A gas spring that helps to hold up a robot's arm pushes with up to 25 kN on a spherical bearing in a fork, and this part joins the two. Depths count from the fork's outer face. The near cheek is 33 mm thick, followed by a gap of 64 mm. A 48 mm H7 bore runs from the face to a depth of 101 mm, then a 40 mm H7 bore to its blind end at 122.

The bearing's inner ring, 40 mm in bore and 28 mm wide, must sit centred at 65 mm. A loose spacer, 21.9 mm long, fills the space between it and the step at 101. Round the mouth the face is milled flat over 94 mm, with six M6 threads on a 66 mm circle. The spring swings slowly all day, and fitters must be able to withdraw the part from the near side. 800 a year, two per robot.

Everything goes in from one side, so the pin is stepped: 48 mm as far as a depth of 51 mm, then 40 mm to its end at 120. The step is the shoulder that places the bearing's ring, and the spacer closes the other side with 0.1 mm of play.

With supports at the middle of each seat, 25 kN bends it by 587 N m. On the 40 mm section that is 93 MPa, which heat-treated 42CrMo4 carries easily.

Both diameters are ground 0.02 mm under size, so the pin slides in and out. The ring can therefore creep on it, and the 40 mm seat is induction hardened against wear.

An 88 mm head, 9 mm thick, lies on the flat and takes six M6 screws. They only keep the pin in place, so 3.5 mm under their heads is enough. It is turned from bar, drilled and tapped, then hardened and ground.

A plain head would give fitters nothing to withdraw the pin by: its far end is in a blind bore, and its head lies flat on the fork. So the head has an M12 thread, 24 mm deep, in its middle for a slide hammer. The thread's hole ends 22 mm below the fork's face, within the near cheek, where the pin hardly bends. The spring pushes in every position of the arm, so its gas must be let off before the pin is pulled. The arm must be propped before that, as only the shoulder motor's brake then holds it up.

The model, in build123d:

```python
"""Balancer pin."""

import math
from dataclasses import dataclass
from build123d import *

EDGE = 0.5
SLIP = 0.02
CLEARANCE = {3: 3.4, 4: 4.5, 5: 5.5, 6: 6.6, 8: 9, 10: 11, 12: 13.5, 16: 17.5}
COUNTERBORE = {4: 8, 5: 9.5, 6: 11, 8: 14.5, 10: 18, 12: 20, 16: 26}


def polar(radius, angle, about=(0, 0)):
    return about[0] + radius * math.cos(math.radians(angle)), about[1] + radius * math.sin(math.radians(angle))


def ring(diameter, count, start=0.0):
    return [polar(diameter / 2, start + 360 * k / count) for k in range(count)]


def up(z, at=(0, 0)):
    return Plane((*at, z), (1, 0, 0), (0, 0, 1))


def turned(profile):
    """A solid of revolution about Z from (radius, z) points."""
    return Solid.revolve(Face(Wire.make_polygon([(r, 0, z) for r, z in profile])), 360, Axis.Z)


def stepped(outside, inside=(), edge=EDGE):
    """The half section of a turned piece. Steps are (diameter, from z, to z), rising in z; outer corners are chamfered."""
    inside = inside or [(0, outside[0][1], outside[-1][2])]
    points = [(d / 2, z) for d, *ends in outside for z in ends] + [(d / 2, z) for d, *ends in inside for z in ends][::-1]
    profile = []
    for a, b, c in zip(points[-1:] + points, points, points[1:] + points[:1]):
        if edge and b[0] and (b[0] - a[0]) * (c[1] - b[1]) - (b[1] - a[1]) * (c[0] - b[0]) > 0:
            profile += [tuple(v + (w - v) * edge / math.dist(b, p) for v, w in zip(b, p)) for p in (a, c)]
        else:
            profile.append(b)
    return profile


@dataclass
class Holes:
    """Holes at points of a face, whose normal points out of the metal."""
    plane: Plane
    points: list
    drill: float
    depth: float
    through: bool = True
    thread: float = 0
    pitch: float = 0
    thread_depth: float = 0
    sink: float = 0  # diameter of the counterbore or countersink
    sink_depth: float = 0  # 0: a countersink of 90 degrees
    reamed: bool = False

    def places(self, lift=0.0):
        """Where the screw heads bear."""
        return [self.plane.location * Pos(x, y, lift - self.sink_depth) for x, y in self.points]

    def mouth(self):
        return max(self.sink, self.drill, self.thread)

    def threads(self):
        return [{"male": False, "d": self.thread, "pitch": self.pitch, "from": list(a.position), "to": list(b.position)}
                for a, b in zip(self.places(), self.places(self.sink_depth - self.thread_depth))]

    def solids(self):
        r, mouth = self.drill / 2, (self.thread or self.drill) / 2
        profile = [(0, 0), (mouth, 0)]
        if self.sink:
            profile[1:] = [(self.sink / 2, 0), *([(self.sink / 2, -self.sink_depth), (mouth, -self.sink_depth)] if self.sink_depth else [(mouth, mouth - self.sink / 2)])]
        if 0 < self.thread_depth < self.depth:
            profile += [(mouth, -self.thread_depth), (r, -self.thread_depth)]
        profile += [(profile[-1][0], -self.depth), (0, -self.depth - (0 if self.through else r * math.tan(math.radians(20))))]
        return [at * turned(profile) for at in self.places(self.sink_depth)]


def clear(plane, points, size, depth, sunk=0.0):
    return Holes(plane, points, CLEARANCE[size], depth, sink=COUNTERBORE[size] if sunk else 0, sink_depth=sunk)


def cut(*features):
    for feature in features:
        add(feature.solids(), mode=Mode.SUBTRACT)


def lathe_piece(profile, *features):
    with BuildPart() as piece:
        with BuildSketch(Plane.XZ):
            Polygon(*profile, align=None)
        revolve(axis=Axis.Z)
        cut(*features)
    return piece.part


@dataclass
class Bearing:
    bore: float
    od: float
    width: float
    cup: float  # width of the outer ring
    track: tuple  # its raceway: least and greatest diameter


SPRING_BEARING = Bearing(40, 62, 28, 22, (48.2, 53))  # ISO 12240-1: GE 40
FORK_WIDE = 130
SPRING_PIN_D, SPRING_PIN_LONG, SPRING_SHOULDER = 48, 120, (FORK_WIDE - SPRING_BEARING.width) / 2
SPRING_PIN_POINTS = ring(66, 6, 30)
SPRING_PIN = stepped([(SPRING_BEARING.bore - SLIP, -SPRING_PIN_LONG, -SPRING_SHOULDER), (SPRING_PIN_D - SLIP, -SPRING_SHOULDER, 0), (88, 0, 9)], edge=1)
SPRING_PIN_HOLES = clear(up(9), SPRING_PIN_POINTS, 6, 9, 5.5)
SPRING_PIN_PULL = Holes(up(9), [(0, 0)], 10.2, 29, False, 12, 1.75, 24)  # M12, for a slide hammer

result = lathe_piece(SPRING_PIN, SPRING_PIN_HOLES, SPRING_PIN_PULL)
```
